People work beside this gripper, and its two air ejectors blow out through the rear of the body. This part covers their tails and holds the felt that quietens them. The tails sit 10.6 mm one above the other, carry 9 mm beads and stand 9.5 mm out of a 1 mm plate on the body. They need 3 mm of free space behind them, then 6 mm of felt. Two M2.5 threads, 5.8 mm deep, lie under the plate at mid-height, 6.8 mm either side of the tails. The tray below and the collar above leave 24 mm of height, and a 20 mm connector nut has its axis 24 mm to one side. It comes off with a hex key for cleaning; 1,500 a year.

Tails, free space and felt add up to 18.5 mm of depth. With a 1.5 mm end wall the cover is 20 mm deep. It is 22 mm wide, which clears the connector nut by 3 mm, and 23.4 mm high, so 0.3 mm stays free above and below.

ABS is moulded with 1 degree of draft, which also wedges the felt towards the end. The screws run in two towers, 7.2 mm wide and merged with the side walls. Their 4.8 mm bores take the heads down to a 2 mm floor near the body, so an 8 mm screw reaches 5 mm into the thread and clamps the plate as well.

Each ejector has a round grille of 8.2 mm in line with it, with a hub and four 1 mm spokes to back the felt. Together they leave about 73 mm² open.

The part in FreeCAD (millimetres):

```python
"""Silencer cover. Its open side, on the plate, lies at z = 0, and z runs to the rear: COVER_H is its depth, and COVER_W, along y, its height."""

from math import cos, radians, sin, tan

import FreeCAD as App
import Part
from FreeCAD import Vector

DRAFT = 1
EJECTOR_PITCH = 10.6
COVER_L, COVER_W, COVER_H, COVER_R, COVER_WALL = 22, 23.4, 20, 3, 1.5
COVER_SCREW_X, TOWER_D, TOWER_BORE, TOWER_FLOOR = 6.8, 7.2, 4.8, 2
VENT_D, VENT_HUB, VENT_SPOKE = 8.2, 2.6, 1
M25_CLEAR = 2.9


def lean(height, angle=DRAFT):
    """How far a drafted wall moves in over its height."""
    return height * tan(radians(angle))


def level(shape, z):
    """The edges that lie at height z."""
    return [e for e in shape.Edges if all(abs(v.Z - z) < 0.001 for v in e.Vertexes)]


def outline(arcs, z):
    """A closed wire at height z through arcs (x, y, radius, start angle, end angle), with lines between them."""
    points = [
        [Vector(x + r * cos(radians(a)), y + r * sin(radians(a)), z) for a in (start, (start + end) / 2, end)]
        for x, y, r, start, end in arcs
    ]
    edges = []
    for arc, following in zip(points, points[1:] + points[:1]):
        edges.append(Part.Arc(*arc).toShape())
        edges.append(Part.LineSegment(arc[2], following[0]).toShape())
    return Part.Wire(edges)


def cover_outline(inset=0.0, z=0.0):
    x, y, r = COVER_L / 2 - COVER_R, COVER_W / 2 - COVER_R, COVER_R - inset
    return outline([(x, y, r, 0, 90), (-x, y, r, 90, 180), (-x, -y, r, 180, 270), (x, -y, r, 270, 360)], z)


def silencer_room(gap=0.0, z=0.0):
    """The inside of the silencer cover, which goes round the two screw towers."""
    x, y, r = COVER_L / 2 - COVER_R, COVER_W / 2 - COVER_R, COVER_R - COVER_WALL - gap
    # The 1 mm fillets where the towers meet the side walls
    fx, fy, fr = COVER_L / 2 - COVER_WALL - 1, TOWER_D / 2 + 1, 1 - gap
    tower_r = TOWER_D / 2 + gap
    return outline([
        (x, y, r, 0, 90),
        (-x, y, r, 90, 180),
        (-fx, fy, fr, 180, 270),
        (-COVER_SCREW_X, 0, tower_r, 90, -90),
        (-fx, -fy, fr, 90, 180),
        (-x, -y, r, 180, 270),
        (x, -y, r, 270, 360),
        (fx, -fy, fr, 0, 90),
        (COVER_SCREW_X, 0, tower_r, 270, 90),
        (fx, fy, fr, 270, 360),
    ], z)


cover = Part.makeLoft([cover_outline(), cover_outline(lean(COVER_H), COVER_H)], True, True)
cover = cover.makeFillet(1, level(cover, COVER_H))

room_h = COVER_H - COVER_WALL
cover = cover.cut(Part.makeLoft([silencer_room(), silencer_room(lean(room_h), room_h)], True, True))
cover = cover.makeFillet(0.4, level(cover, room_h))

deep = COVER_H - TOWER_FLOOR
for x in (-COVER_SCREW_X, COVER_SCREW_X):
    cover = cover.cut(Part.makeCone(TOWER_BORE / 2, TOWER_BORE / 2 + lean(deep), deep, Vector(x, 0, TOWER_FLOOR)))
    cover = cover.cut(Part.makeCylinder(M25_CLEAR / 2, COVER_H, Vector(x, 0, 0)))

# A round grille with four spokes for each ejector
vent = Part.makeCylinder(VENT_D / 2, COVER_WALL)
vent = vent.cut(Part.makeCylinder(VENT_HUB / 2, COVER_WALL))
spoke_l = VENT_D + 1
vent = vent.cut(Part.makeBox(spoke_l, VENT_SPOKE, COVER_WALL, Vector(-spoke_l / 2, -VENT_SPOKE / 2, 0)))
vent = vent.cut(Part.makeBox(VENT_SPOKE, spoke_l, COVER_WALL, Vector(-VENT_SPOKE / 2, -spoke_l / 2, 0)))
vent.rotate(Vector(0, 0, 0), Vector(0, 0, 1), 45)
for y in (-EJECTOR_PITCH / 2, EJECTOR_PITCH / 2):
    cover = cover.cut(vent.translated(Vector(0, y, room_h)))

result = cover
Part.show(result)
```
